This lever sits on top of a swinging weeding knife's shaft and joins it to its spring and stops. Origin on the shaft's axis, x outward, y rearward, right-hand side; the left is its mirror image.

- Shaft: 40 across, two M8 threads in its end, 22 apart on a line 35 degrees from x towards y. The knife hangs from the lever, which rests on a bush collar 56 across.
- Spring post: 16 across, at (-27.5, -47.6). The spring pulls with 400 to 900 N towards (-232, -37). Its coils are 40 thick, with their axis 19.5 above the shaft's end.
- Striker block: 40 long and 12 thick, centred at y = 55, with its face at x = -2.5. It hits a rubber buffer whenever the knife springs out.
- Fixed stop post: 16 across, at (-49.2, -13.2). It must end the fold after 60 degrees, x turning towards y.

Mud and shocks at every vine; 80 a year.

Spring, striker and stop all act in nearly one plane, so the lever is a flat plate, 8 mm S355, laser-cut and tumbled. Turned over, it fits the other side.

The hub has a radius of 28, like the bush collar that it rests on, and two 9 mm holes for the shaft's screws. The coils reach down to the plate's level, so the spring arm comes to its post from the outer side, away from them. It is 30 wide. Even 900 N on the full 55 mm lever gives 900 x 55 / (8 x 30² / 6) = 41 MPa.

A tail runs rearward to y = 75. A step in it at x = -14.5 seats the 12 mm striker block, which puts its face at -2.5. The tail's back edge lies at x = -28. After 60 degrees it meets the stop post, 36 mm along the tail. The tail is only 13.5 wide beside the block, so the block is welded along it and stiffens it against the blows. They bend the tail most at the step, where the block ends, so the block's front end must be welded to the step as well. That makes the section there 25.5 wide instead of 13.5, and 25.5² / 13.5² = 3.6 times as strong.

The model, in CadQuery:

```python
"""Knife lever. Carries the knife's weight. The arm of the spring's post stands off clear of the coils; the tail holds the striker pad, and its back meets the stop post."""

import math
import cadquery as cq


def polar(origin, length, angle):
    """The point that lies at a length and an angle from another."""
    return origin[0] + length * math.cos(math.radians(angle)), origin[1] + length * math.sin(math.radians(angle))


def both(size, middle=0):
    return middle - size, middle + size


CLEAR = {3: 3.4, 4: 4.5, 5: 5.5, 6: 6.6, 8: 9, 10: 11, 12: 13, 20: 21}
BLADE_SCREWS = both(11)
KNIFE_SWEEP = 35
KNIFE_SWING = 60
KNIFE_PLATE_T = 8
LEVER_HUB_R = 28
SPRING_POST_D = 16
SPRING_ARM = 55
KNIFE_BUFFER = (40, 40, 8)
BUFFER_SQUEEZE = 2.5
BUFFER_PLATE_T = 12
BUFFER_SEAT_X = 35
BUFFER_ARM = 55
STRIKER_X = BUFFER_SEAT_X - KNIFE_BUFFER[1] + BUFFER_SQUEEZE
SPRING_POST = polar((0, 0), SPRING_ARM, -90 - KNIFE_SWING / 2)

elbow = polar((0, 0), SPRING_ARM / 2, -KNIFE_SWING)
(near, far), step = both(KNIFE_BUFFER[0] / 2, BUFFER_ARM), STRIKER_X - BUFFER_PLATE_T

hub = cq.Workplane("XY").circle(LEVER_HUB_R).extrude(KNIFE_PLATE_T / 2, both=True)

arm_angle = math.degrees(math.atan2(elbow[1] - SPRING_POST[1], elbow[0] - SPRING_POST[0]))
arm = (
    cq.Workplane("XY")
    .center((elbow[0] + SPRING_POST[0]) / 2, (elbow[1] + SPRING_POST[1]) / 2)
    .slot2D(math.dist(elbow, SPRING_POST) + 30, 30, arm_angle)
    .extrude(KNIFE_PLATE_T / 2, both=True)
)

tail = (
    cq.Workplane("XY")
    .polyline([(-LEVER_HUB_R, 0), polar((0, 0), LEVER_HUB_R, 60), (STRIKER_X, near), (step, near), (step, far), (-LEVER_HUB_R, far)])
    .close()
    .extrude(KNIFE_PLATE_T / 2, both=True)
    .edges("|Z").edges(">Y").edges("<X")
    .fillet(6)
)

blade_holes = (
    cq.Workplane("XY")
    .pushPoints([polar((0, 0), x, KNIFE_SWEEP) for x in BLADE_SCREWS])
    .circle(CLEAR[8] / 2)
    .extrude(KNIFE_PLATE_T, both=True)
)
post_hole = (
    cq.Workplane("XY")
    .pushPoints([SPRING_POST])
    .circle((SPRING_POST_D + 0.2) / 2)
    .extrude(KNIFE_PLATE_T, both=True)
)

result = hub.union(arm).union(tail).cut(blade_holes).cut(post_hole)
```
